An elastic exercise band hooks on to each pedal arm of a stepper through this part, which is welded to the arm's flat, 40 mm wide top face. The free strip between the pivot hub and the pedal's nose is 13 mm long, and the part leans 45 degrees forward over the hub; a quick link of 3 mm wire, whose gate opens 6 mm, must hook on and swing freely. The band pulls with 100 N, at times square to the part's plane, at every arm stroke, and 200,000 are needed a year.

A pull square to the plane bends both legs at the weld, and that decides the wire. The link's gate opens 6 mm, so 5 mm wire is about the thickest that still hooks on easily.

The tip's centre line is 25.4 mm from the bar's. At 100 N the two legs together see 100 × 25.4 / 24.5 = 104 MPa. In S355 that leaves a factor of about 3.4 before yield.

The shape is a D bent from one piece of wire. The straight bar lies across the arm and fits the short free strip, with room for a weld on both sides. The wire's two ends meet in the middle of that bar with a 0.5 mm gap, which the weld closes. The corners have an inside radius of 5 mm, one wire thickness, so they bend without cracking. The round end has an inside radius of 9.5 mm, in which the link can swing.

The part in FreeCAD (millimetres):

```python
"""Ring. A D-ring for the band. Its bar lies along X and is welded on the arm from both sides, which also shuts its gap; it bears three times the band's pull across its plane."""

from math import cos, radians, sin
import FreeCAD as App
import Part
from FreeCAD import Vector

RING_WIRE = 5
RING_R = 12
RING_SIDE = 5.5
RING_FLARE = 5
RING_BEND = 7.5
RING_GAP = 0.5
RING_BAR = 2 * ((RING_R - RING_BEND) * cos(radians(RING_FLARE)) - RING_SIDE * sin(radians(RING_FLARE)))

flare = radians(RING_FLARE)

# Ends of the straight sides, and the top of the bow
corner_x = RING_BAR / 2 + RING_BEND * cos(flare)
corner_y = RING_BEND * (1 - sin(flare))
side_x = corner_x + RING_SIDE * sin(flare)
side_y = corner_y + RING_SIDE * cos(flare)
top_y = side_y + RING_R * (1 + sin(flare))

path = Part.Wire([
    Part.makeLine(Vector(RING_GAP / 2, 0, 0), Vector(RING_BAR / 2, 0, 0)),
    Part.makeCircle(RING_BEND, Vector(RING_BAR / 2, RING_BEND, 0), Vector(0, 0, 1), -90, -RING_FLARE),
    Part.makeLine(Vector(corner_x, corner_y, 0), Vector(side_x, side_y, 0)),
    Part.Arc(Vector(side_x, side_y, 0), Vector(0, top_y, 0), Vector(-side_x, side_y, 0)).toShape(),
    Part.makeLine(Vector(-side_x, side_y, 0), Vector(-corner_x, corner_y, 0)),
    Part.makeCircle(RING_BEND, Vector(-RING_BAR / 2, RING_BEND, 0), Vector(0, 0, 1), 180 + RING_FLARE, 270),
    Part.makeLine(Vector(-RING_BAR / 2, 0, 0), Vector(-RING_GAP / 2, 0, 0)),
])

profile = Part.Wire(Part.makeCircle(RING_WIRE / 2, Vector(RING_GAP / 2, 0, 0), Vector(1, 0, 0)))
ring = path.makePipeShell([profile], True, False)

result = ring
Part.show(result)
```
